Two of these plates hang under the handle's socket on a press's hand pump and join it to the pump's link and plunger; 3,000 presses a year need 6,000. Taking the link's pivot as zero, with x toward the hand, the plunger's pivot is at x = 24 mm, both pins are 7.9 mm, and the socket is a tube 26.9 mm outside, 22.9 inside and 50 long that starts at x = 4 with its axis 22 mm above the pivots. The plates stand 16 mm apart, astride the 15 mm link and centred under the tube; together they take 6.6 kN up from the plunger's pin and 6.3 kN down from the link's, and they must also stop the 22 mm handle, a tube of 16 mm bore, at the socket's rear end.

The plate is flat and wanted in thousands, so it is blanked from 3 mm S355 strip. The 8 mm pivot holes are drilled after both cheeks are welded to the tube, in one pass through the pair, so the pins run in line.

The edge follows an 8 mm radius about each pivot and leaves 4 mm below the holes. At the link's pin each cheek takes 3.15 kN, which tries to tear out two strips of 3 x 4 mm: 131 MPa in shear.

The top edge is 11.2 mm above the pivots. There the cheek's inner edge just touches the round tube, while its outer face stays 3 mm below, which makes a natural groove for the weld. The contact runs for 39.5 mm along the tube.

Behind the tube a toe 5 mm wide rises to 20 mm. It covers part of the bore's edge, where the handle's wall lands, so the handle needs no separate stop.

The model, in CadQuery:

```python
"""Socket cheek. Flat, about the link's pivot, x toward the hand. Its toe stands behind the tube and stops the handle."""

from math import cos, pi, sqrt
import cadquery as cq

PIVOT_HOLE = 8
LEVER_ARM = 24
LINK_W = 15
CHEEK_T, CHEEK_R, CHEEK_GAP, CHEEK_TOE_H, CHEEK_TOE_W = 3, 8, LINK_W + 1, 20, 5
SOCKET_D = 26.9
SOCKET_START = 4
SOCKET_RISE = 22

top = SOCKET_RISE - sqrt(SOCKET_D**2 - CHEEK_GAP**2) / 2
toe, round_end = SOCKET_START - CHEEK_TOE_W, CHEEK_R * cos(pi / 4)
nose = (LEVER_ARM + round_end, -round_end)
tip = nose[0] + round_end + top - CHEEK_T
cheek = (
    cq.Workplane("XY")
    .moveTo(*nose)
    .lineTo(tip, top - CHEEK_T)
    .lineTo(tip, top)
    .lineTo(SOCKET_START, top)
    .lineTo(SOCKET_START, CHEEK_TOE_H)
    .lineTo(toe, CHEEK_TOE_H)
    .lineTo(-CHEEK_R, CHEEK_T)
    .lineTo(-CHEEK_R, 0)
    .threePointArc((-round_end, -round_end), (0, -CHEEK_R))
    .lineTo(LEVER_ARM, -CHEEK_R)
    .tangentArcPoint(nose, relative=False)
    .close()
    .pushPoints([(0, 0), (LEVER_ARM, 0)])
    .circle(PIVOT_HOLE / 2)
    .extrude(CHEEK_T / 2, both=True)
)

result = cheek
```
